This beam closes the front of a transfer cart's roller deck and carries the front ends of twelve roller shafts.

Datum: the track's middle and the floor. Shaft axes are 246 mm up, at +1369.2, +1154.9, +940.6, +583.4, +353.2, +138.9, −75.4, −289.7, −583.4, −940.6, −1154.9 and −1369.2. An M12 screw comes through from the front into each shaft's end, which lies in a rest, 8 mm thick, welded to the beam's rear face. Each shaft brings up to 2.6 kN down.

The beam rests on two wheel boxes over rails at ±745. Their side plates, 12 mm thick and centred at ±669 and ±821, butt against the beam's rear face; the gap inside the boxes is closed to a welder. Corner pieces with 5 mm walls cover both ends and the outer 120 mm of the front, and the cart is 3,000 mm over them. At the end of the track two rubber buffers, 80 mm across, come in from the front at ±669, 155 mm up, and meet the beam 6 mm in front of its rear face. Keep between 70 and 290 mm above the floor, and, corner pieces included, within 60 mm in front of the rear face. Dry hall, wood dust. 60 a year.

The worst bending is over a wheel, where three shafts hang outside the rail: 2.6 kN × (624 + 410 + 196) mm = 3.2 kN m.

A mild steel channel, 200 high with 55 mm flanges and 6 mm walls, has a section modulus of 95 cm³ and sees about 34 MPa. Its flat back gives the shafts and wheel boxes one plane to sit against, and its open front lets a key reach the screws, and the buffers reach the web where side plates back it. It stands from 80 to 280 mm above the floor.

It is sawn to 2,990 mm, which leaves 5 mm at each end for the corner pieces. Twelve 13.5 mm holes, 66 mm above mid-height, take the M12 screws. Four 12 mm holes, 45 mm below mid-height, lie over the middles of the wheel boxes' side plates. They are filled with plug welds from the front, since the inside can't be reached. All sixteen are drilled in one jig, which fixes the uneven roller spacing. The beam is painted with the chassis.

The part in build123d (millimetres):

```python
"""Outer beam. x = 0 is its rear face, and x runs to the front; z = 0 is mid-height, 180 mm above the floor.

y = 0 is the track's middle, but y runs the other way from the brief's: its plus side lies at -y here.
"""

from itertools import accumulate
from typing import NamedTuple
from build123d import *

class Section(NamedTuple):
    """Stock tube, flat, angle or channel."""
    w: float
    h: float
    wall: float = 0


class Drilled(NamedTuple):
    """A hole from the face at `at`. A tapped one has the thread's major diameter; `core` is how far the drill goes on in a blind one."""
    at: tuple
    along: tuple
    d: float
    depth: float
    tapped: bool = False
    core: float = 0
    sink: float = 0


class Chain(NamedTuple):
    """ISO 606 roller chain; the two strands of a duplex one lie `apart`."""
    pitch: float
    roller: float
    inside: float
    over_inner: float
    over_outer: float
    pin: float
    plate: float
    apart: float = 0

    def strands(self, middle=0):
        return sorted({middle + k * self.apart / 2 for k in (-1, 1)})


LOW = (Align.CENTER, Align.CENTER, Align.MIN)
PX = (1, 0, 0)
SIDES = (-1, 1)  # along y as it runs here: the brief's plus side, then its minus side
PITCH = {3: 0.5, 4: 0.7, 5: 0.8, 6: 1, 8: 1.25, 10: 1.5, 12: 1.75, 14: 2}
CLEAR = {3: 3.4, 4: 4.5, 5: 5.5, 6: 6.6, 8: 9, 10: 11, 12: 13.5}
CART_L = 3000
GAUGE = 1490
RAIL_Y = GAUGE / 2
ROLLER_D = 108
ROLLER_TOP = 300
ROLLER_Z = ROLLER_TOP - ROLLER_D / 2
CHAIN_10B = Chain(15.875, 10.16, 9.65, 13.28, 36.2, 5.08, 14.73, 16.59)  # 10B-2: breaks at 44.5 kN, bears 5.6 kN for good, 135 mm2 in a joint
ROLLER_GAPS = (13.5, 13.5, 22.5, 14.5, 13.5, 13.5, 13.5, 18.5, 22.5, 13.5, 13.5)  # in chain pitches, from the brief's plus end; the front wheels stand in the widest
ROLLER_Y = [CHAIN_10B.pitch * (sum(ROLLER_GAPS) / 2 - run) for run in accumulate(ROLLER_GAPS, initial=0)]
FRAME_Z1 = 280
OUTER_BEAM = Section(200, 55, 6)
CORNER = Section(60, 120, 5)
OUTER_BEAM_Z = FRAME_Z1 - OUTER_BEAM.w / 2
OUTER_BEAM_L = CART_L - 2 * CORNER.wall
BOX_W = 164
CHEEK_T = 12
PLUG_WELD_D, PLUG_WELD_Z = 12, 135
OUTER_BEAM_HOLES = ([Drilled((0, -y, ROLLER_Z - OUTER_BEAM_Z), PX, CLEAR[12], OUTER_BEAM.wall) for y in ROLLER_Y]
                    + [Drilled((0, s * RAIL_Y + k * (BOX_W - CHEEK_T) / 2, PLUG_WELD_Z - OUTER_BEAM_Z), PX, PLUG_WELD_D, OUTER_BEAM.wall) for s in SIDES for k in SIDES])


def drill(holes):
    """Cuts the holes into the part being built."""
    for hole in holes:
        with Locations(Plane(hole.at, z_dir=hole.along)):
            Cylinder(hole.d / 2, hole.depth, align=LOW, mode=Mode.SUBTRACT)
            if hole.core:
                Cylinder(round(hole.d - PITCH[hole.d], 1) / 2, hole.depth + hole.core, align=LOW, mode=Mode.SUBTRACT)
            if hole.sink:
                Cone(hole.sink / 2, hole.d / 2, (hole.sink - hole.d) / 2, align=LOW, mode=Mode.SUBTRACT)


size = OUTER_BEAM
length = OUTER_BEAM_L
holes = OUTER_BEAM_HOLES

with BuildPart() as beam:
    with BuildSketch(Plane.XZ):
        Rectangle(size.h, size.w, align=(Align.MIN, Align.CENTER))
        with Locations((size.wall, 0)):
            Rectangle(size.h, size.w - 2 * size.wall, align=(Align.MIN, Align.CENTER), mode=Mode.SUBTRACT)
    extrude(amount=length / 2, both=True)
    drill(holes)

result = beam.part
```
